A safety laser scanner hangs head down at the corner of a mobile robot, and this part holds it to the chassis. Take x from the robot's centre line, y forward from the chassis wall's outer face, and z from the ground.

The scanner weighs 0.5 kg. Its mounting face looks up at z 186, centred at x 267, y 31, with two M5 threads 44 apart on a line at 45 degrees: at (282.6, 15.4) and (251.4, 46.6). Its square back crosses the wall's plane from x 241 outward, between z 130 and 186, and slants at 45 degrees towards the centre line as it comes forward. It sees 270 degrees, and is blind only towards the wall and the centre line. The wall has M5 threads at x 224, z 122 and at x 195, z 150.

Scanner and bracket must come out forwards together, past a floor flange that covers everything inside x 210 from z 168 up. Make 200 a year, for indoor use.

The two wall threads lie in the scanner's blind quarter, so a bracket that stands there costs no field of view. I use an angle of 3.04 mm S235: an upright leg on the wall, and a shelf over the scanner.

The way out shapes the upright. Below z 163 it is wide, from x 183 to 235, to reach both wall screws. Above that it starts at x 212, so it passes the floor flange at 210 on the way forward. On the other side it ends at 235, 3 mm short of the scanner's back.

This leaves a neck 23 mm wide at the bend. The scanner's 5 N hangs about 30 mm out and 43 mm to the side of the neck's middle, so it bends the neck with 4 MPa and twists it with 3 MPa, which together count as only 7 MPa. Even if the upright bends freely from the lower wall screw up, 64 mm at the neck's width, the scanner tips by only 0.05 degrees, so it hangs steady. The shelf runs to x 294 with its front corners cut by 20. All four holes are 5.5 mm. Laser cutting and one bend make it, and zinc plating is enough indoors.

The part in CadQuery (millimetres):

```python
"""Scanner bracket.

x and z are the brief's; y starts at the robot's centre and forward is -y, so the wall's outer face lies at y -345.
"""

import cadquery as cq

PLATE = 3.04
BEND_R = 3.2  # inside radius
CLEAR = 5.5  # clearance holes
CORE_Y = 345
SCANNER_X = 267
SCANNER_Y = 376
SCANNER_Z = 186
SCANNER_HOLES = 44
HOLDER_X, HOLDER_NECK, HOLDER_Y, HOLDER_Z, HOLDER_SCREWS = (183, 294), (212, 235), (352, 402), (112, 163), [(224, 122), (195, 150)]  # its bracket stands in its blind quarter


def block(x0, x1, y0, y1, z0, z1):
    return cq.Workplane("XY").box(x1 - x0, y1 - y0, z1 - z0, centered=False).translate((x0, y0, z0))


(left, right), (low, shoulder), top = HOLDER_X, HOLDER_Z, SCANNER_Z + PLATE

bracket = (
    cq.Workplane("YZ", origin=(left, 0, 0))
    .polyline([
        (-CORE_Y, low),
        (-CORE_Y, top),
        (-HOLDER_Y[1], top),
        (-HOLDER_Y[1], SCANNER_Z),
        (-CORE_Y - PLATE, SCANNER_Z),
        (-CORE_Y - PLATE, low),
    ])
    .close()
    .extrude(right - left)
    .edges("|X and >Y and >Z")
    .fillet(BEND_R + PLATE)
    .edges(cq.selectors.NearestToPointSelector(((left + right) / 2, -CORE_Y - PLATE, SCANNER_Z)))
    .fillet(BEND_R)
)

bracket = (
    bracket
    .cut(block(left, HOLDER_NECK[0], -HOLDER_Y[1], -CORE_Y, shoulder, top))
    .cut(block(HOLDER_NECK[1], right, -HOLDER_Y[0], -CORE_Y, low, top))
    .edges("|Z and <Y")
    .chamfer(20)
)

bracket = (
    bracket
    .copyWorkplane(cq.Workplane("XY", origin=(SCANNER_X, -SCANNER_Y, top)))
    .transformed(rotate=(0, 0, 45))
    .rarray(SCANNER_HOLES, 1, 2, 1)
    .hole(CLEAR, PLATE)
    .copyWorkplane(cq.Workplane("XZ", origin=(0, -CORE_Y - PLATE, 0)))
    .pushPoints(HOLDER_SCREWS)
    .hole(CLEAR, PLATE)
)

result = bracket
```
